A pen rests nose down on a tray stand, and this piece carries its front end and stops it sliding forward. From the middle of the piece's foot, at tray level, the pen's axis passes a point 78.3 mm ahead and 40.1 mm up, rising 12° toward the foot; there a 16.8 mm ring face meets a 15.4 mm grip, which lies ahead of it. The foot enters a 7.9 x 3.0 mm slot in a 1.5 mm steel plate, and on the way the piece passes through a slot 12.3 mm wide and 7 mm long in a second steel strip, 59 mm ahead and 22.6 mm up, where the two can be joined; a hand may lean on the pen with 25 N, the pen must lift straight off, and 2,000 are needed a year.

I make it from 1.5 mm S355 sheet: laser cut, rolled to a 133 mm radius, then bent up by 78° so that the end tab stands square to the pen.

The tab is a fork with a 7.8 mm seat radius. That leaves 0.1 mm round the grip and lets the ring's face overlap the fork by 0.6 mm. The prongs end 3.9 mm below the pen's axis, so the pen lifts out freely.

The strip is 12 mm wide at the front, to pass the 12.3 mm slot, and narrows to 7.6 mm at the foot. The fork is 18 mm wide and cannot, so the foot goes through first.

Held only at its foot, the strip would see 25 N x 77 mm on a section of 2.85 mm³, about 675 MPa, which is above yield. Welded at the crossing, the lever falls to about 17 mm and, on the wider section there, the stress to about 95 MPa.

The part in CadQuery (millimetres):

```python
"""Short arch.

The origin is the top of the crown, 71.6 mm ahead of the foot's middle and 23.3 mm above tray level; x points ahead and z up.
TIP, RING_AT and SHORT_CROWN are places in the stand, where x runs back toward the foot.
"""

from math import acos, cos, degrees, radians, sin, tan
import cadquery as cq

PLAY = 0.1
RING_X = 55
GRIP_D = 15.4
TIP, TILT = (-30, 0, 28.7), 12
SHEET = 1.5
BEND_R = 2
SHORT_CROWN, SHORT_R, SHORT_BEND, SHORT_FOOT, SHORT_HALF = (30.5, 23.3), 133, 90 - TILT, 3.8, 6
RING_AT = (TIP[0] + RING_X * cos(radians(TILT)), 0, TIP[2] + RING_X * sin(radians(TILT)))
SHORT_TAB = (RING_AT[2] - SHORT_CROWN[1]) / cos(radians(TILT))
SHORT_FLAT = SHORT_CROWN[0] - RING_AT[0] - SHORT_TAB * sin(radians(TILT)) - BEND_R * tan(radians(SHORT_BEND / 2))
LOW_SEAT = SHORT_TAB - BEND_R * tan(radians(SHORT_BEND / 2))
SHORT_PLAN = [(-80, SHORT_FOOT), (-40, SHORT_FOOT, 200), (-10, SHORT_HALF, 100), (20, SHORT_HALF)]
SHORT_FORK = [(0, SHORT_HALF), (3, SHORT_HALF, 6), (8.5, 9, 4), (11.7, 9, 0.8)]


def outline(half):
    """A symmetric outline from its upper half: corners (x, y) or (x, y, fillet radius)."""
    points = [(x, -y) for x, y, *_ in half] + [(x, y) for x, y, *_ in half[::-1]]
    shape = cq.Sketch().polygon(points + points[:1])
    for x, y, *size in half:
        if size:
            pair = cq.selectors.BoxSelector((x - 0.1, -y - 0.1, -1), (x + 0.1, y + 0.1, 1))
            shape = shape.vertices(pair).fillet(size[0]).reset()
    return shape


def foot_angle(crown, radius):
    """The slope of an arch where its upper face reaches the plate."""
    return degrees(acos(1 - (crown[1] - SHEET) / radius))


def low_fork():
    return outline(SHORT_FORK).push([(LOW_SEAT, 0)]).circle(GRIP_D / 2 + PLAY, mode="s").reset()


crown = SHORT_CROWN
radius = SHORT_R
flat = SHORT_FLAT
bend = SHORT_BEND
foot = foot_angle(crown, radius)


def arch_point(t, angle):
    """A point of the arch, t below its upper face."""
    a = radians(angle)
    return (-(radius - t) * sin(a), (radius - t) * cos(a) - radius)


def bend_point(t, angle):
    """A point of the bend, t below its upper face."""
    a = radians(angle)
    return (flat + (BEND_R + t) * sin(a), BEND_R - (BEND_R + t) * cos(a))


strip = (
    cq.Workplane("XZ")
    .workplane(offset=-crown[1])
    .moveTo(0, 0)
    .lineTo(flat, 0)
    .threePointArc(bend_point(0, bend / 2), bend_point(0, bend))
    .lineTo(*bend_point(SHEET, bend))
    .threePointArc(bend_point(SHEET, bend / 2), (flat, -SHEET))
    .lineTo(0, -SHEET)
    .threePointArc(arch_point(SHEET, foot / 2), arch_point(SHEET, foot))
    .lineTo(*arch_point(0, foot))
    .threePointArc(arch_point(0, foot / 2), (0, 0))
    .close()
    .extrude(2 * crown[1])
)
plan = (
    cq.Workplane("XY")
    .workplane(offset=-2 * crown[1])
    .placeSketch(outline(SHORT_PLAN))
    .extrude(4 * crown[1])
)

end = bend_point(0, bend)
tab_plane = cq.Plane(
    origin=(end[0], 0, end[1]),
    xDir=(cos(radians(bend)), 0, sin(radians(bend))),
    normal=(-sin(radians(bend)), 0, cos(radians(bend))),
)
fork = cq.Workplane(tab_plane).placeSketch(low_fork()).extrude(-SHEET)

result = strip.intersect(plan).union(fork)
```
